- Closes the belt drive on either side of a robot's wrist; one design must serve both sides.
- Datum: the wrist's swing axis at the milled seat of the side member; x toward the tool, y across, z outward.
- The seat's edge runs, lower/upper y: x = -320: -10/96; x = -180: -12/70; x = -60: -34/48. It ends round at x = -372 and 47.
- M4 threads, 9 mm deep, at (-346, 16), (-200, 39) and (-75, 15).
- Inside: a pulley 61 mm across and 19 mm high at the datum, with a 7 mm screw head on its axis up to z = 21.5; a pulley 34 mm across and 13 mm high at (-321, 62); the belt round both.
- May stand out 35 mm.
- Spatter, dust and knocks against the work.
- 800 a year.

Spatter and knocks rule out a thin plastic shell, and the double-curved outline would need a press tool in sheet. I cast it in A356 on a sand core, with a 3.5 mm wall, and mill only the rim, the screw holes and one small recess.

It is a smooth dome 26 mm high with rounded ends, so it slides off an edge instead of catching. The shaft's screw head sets the height. The roof's inside is at 22.5 mm, and a 12 mm recess over the head takes it to 23.5, which leaves 2 mm of air and 2.5 mm of roof.

Three bosses carry the screws. Two of them stand between the belt's two runs and the third outside the belt, below the small pulley, so the belt touches none. They thicken from 11 to 14 mm toward the roof, for draft. The heads sit at z = 13 in 8 mm counterbores, out of harm's way, and an M4 x 20 still gets 7 mm of thread.

The part in CadQuery (millimetres):

```python
"""Belt cover."""

import math
import cadquery as cq

CLEAR = {4: 4.5}
COVER_HEIGHT = 26
COVER_WALL = 3.5
SIDE = [(-372, -8, 92), (-320, -10, 96), (-245, -10, 85), (-180, -12, 70), (-120, -19, 56), (-60, -34, 48), (47, -47, 47)]  # x, lower and upper edge
COVER_SCREWS = [(-346, 16), (-200, 39), (-75, 15)]


def section(x, y0, y1, z1, n, mid, slope):
    """The outline across X at x: y0 to y1 wide at height mid, up to z1 high. n: 2 an ellipse, 3 full, 6 nearly square. It leans in from mid by slope, the draft."""
    y, half, high = (y0 + y1) / 2, (y1 - y0) / 2, z1 - mid
    lean = min(slope * high, 0.6 * half)
    turns = [k * math.pi / 400 for k in range(401)]
    rise = [abs(math.sin(t)) ** (2 / n) if 0 < k < 400 else 0 for k, t in enumerate(turns)]
    fine = [
        cq.Vector(x, y + (half - lean * r) * math.copysign(abs(math.cos(t)) ** (2 / n), math.cos(t)), mid + high * r)
        for t, r in zip(turns, rise)
    ]
    run = [0]
    for a, b in zip(fine, fine[1:]):
        run.append(run[-1] + (b - a).Length)
    points = [fine[0]]
    for k in range(1, 12):
        s = run[-1] * k / 12
        i = max(j for j, length in enumerate(run) if length <= s)
        points.append(fine[i] + (fine[i + 1] - fine[i]) * ((s - run[i]) / (run[i + 1] - run[i])))
    points.append(fine[-1])
    ways = [cq.Vector(0, -lean, way * high).normalized() * (run[-1] / 12) for way in (1, -1)]
    arch = cq.Edge.makeSpline(points, tangents=ways, parameters=[float(k) for k in range(13)], scale=False)
    base = cq.Edge.makeLine(cq.Vector(x, y0, mid), cq.Vector(x, y1, mid))
    return cq.Wire.assembleEdges([arch, base])


def rounded(s, depth):
    """Rows that close the end s over depth with a dome."""
    x, y0, y1, z1 = s
    y = (y0 + y1) / 2
    return [
        (x + depth * (1 - math.sqrt(1 - f * f)), y + (y0 - y) * f, y + (y1 - y) * f, z1 * f)
        for f in (0.12, 0.2, 0.3, 0.4, 0.5, 0.6, 0.7, 0.8, 0.87, 0.93, 0.97, 0.99, 1)
    ]


def even(rows):
    """Rows at even steps, on curves that pass through the given ones and never overshoot them: a loft through uneven sections bulges."""
    steps = [math.hypot(b[0] - a[0], max(abs(v - u) for u, v in zip(a[1:], b[1:]))) for a, b in zip(rows, rows[1:])]
    rates = [[(v - u) / h for u, v in zip(a, b)] for a, b, h in zip(rows, rows[1:], steps)]
    slopes = [rates[0], *([2 * p * q / (p + q) if p * q > 0 else 0 for p, q in zip(a, b)] for a, b in zip(rates, rates[1:])), rates[-1]]
    out, count = [], min(max(round(sum(steps) / 15), 20), 40)
    for i in range(count):
        s, k = i * sum(steps) / (count - 1), 0
        while k < len(steps) - 1 and s > steps[k]:
            s, k = s - steps[k], k + 1
        t, h = s / steps[k], steps[k]
        out.append([
            (1 + 2 * t) * (1 - t) ** 2 * a + t * (1 - t) ** 2 * h * p + t * t * (3 - 2 * t) * b + t * t * (t - 1) * h * q
            for a, b, p, q in zip(rows[k], rows[k + 1], slopes[k], slopes[k + 1])
        ])
    return out


def laid(rows, wall, start, end):
    if wall:
        def thick(k, i):
            a, b = rows[max(k - 1, 0)], rows[min(k + 1, len(rows) - 1)]
            return wall * math.hypot(1, (b[i] - a[i]) / (b[0] - a[0]))

        rows = [(x, y0 + thick(k, 1), y1 - thick(k, 2), z1 - thick(k, 3)) for k, (x, y0, y1, z1) in enumerate(rows)]
    first, last = rows[0], rows[-1]
    head = rounded((first[0] + wall, *first[1:]), start - wall)
    tail = rounded((last[0] - wall, *last[1:]), wall - end)
    return even(head + rows[1:-1] + tail[::-1])


def body(rows, wall=0.0, start=16, end=47, n=3.2, draft=1.5):
    """A smooth half shell along X through rows (x, y0, y1, z1), with a dome of depth start and end at its ends.
    With wall: the room inside, which reaches 1 past the open side."""
    rows = laid(rows, wall, start, end)
    near = [(rows[max(k - 1, 0)], rows[min(k + 1, len(rows) - 1)]) for k in range(len(rows))]
    steep = [min(math.hypot(1, max(abs(b[1] - a[1]), abs(b[2] - a[2])) / (b[0] - a[0])), 4) for a, b in near]
    mid = -1 if wall else 0
    wires = [section(*r, n, mid, math.tan(math.radians(draft)) * s) for r, s in zip(rows, steep)]
    return cq.Workplane(obj=cq.Solid.makeLoft(wires))


SIDE_ROWS = [(x, low, high, COVER_HEIGHT) for x, low, high in SIDE]

# the rim is cast 2 too long and faced off at z = 0
cover = body(SIDE_ROWS)
rim = cq.Solid.extrudeLinear(cover.faces("<Z").val(), cq.Vector(0, 0, -2))
facing = cq.Workplane("XY", origin=(-162, 24, 0)).rect(450, 170).extrude(-2)
cover = cover.union(cq.Workplane(obj=rim)).cut(facing)

# the room inside, less the screw posts
post = cq.Solid.makeCone(11 / 2, 14 / 2, COVER_HEIGHT + 4)
posts = (
    cq.Workplane("XY", origin=(0, 0, -4))
    .pushPoints(COVER_SCREWS)
    .eachpoint(lambda loc: post.moved(loc))
)
room = body(SIDE_ROWS, COVER_WALL).cut(posts)

screw_holes = cq.Workplane("XY").pushPoints(COVER_SCREWS).circle(CLEAR[4] / 2).extrude(14)
screw_seats = (
    cq.Workplane("XY", origin=(0, 0, 13))
    .pushPoints(COVER_SCREWS)
    .circle(8 / 2)
    .extrude(COVER_HEIGHT - 12)
)
# room for the draw screw's head
draw_screw = cq.Workplane("XY", origin=(0, 0, COVER_HEIGHT - COVER_WALL + 1)).circle(12 / 2).extrude(-2)

result = cover.cut(room).cut(draw_screw).cut(screw_seats).cut(screw_holes)
```
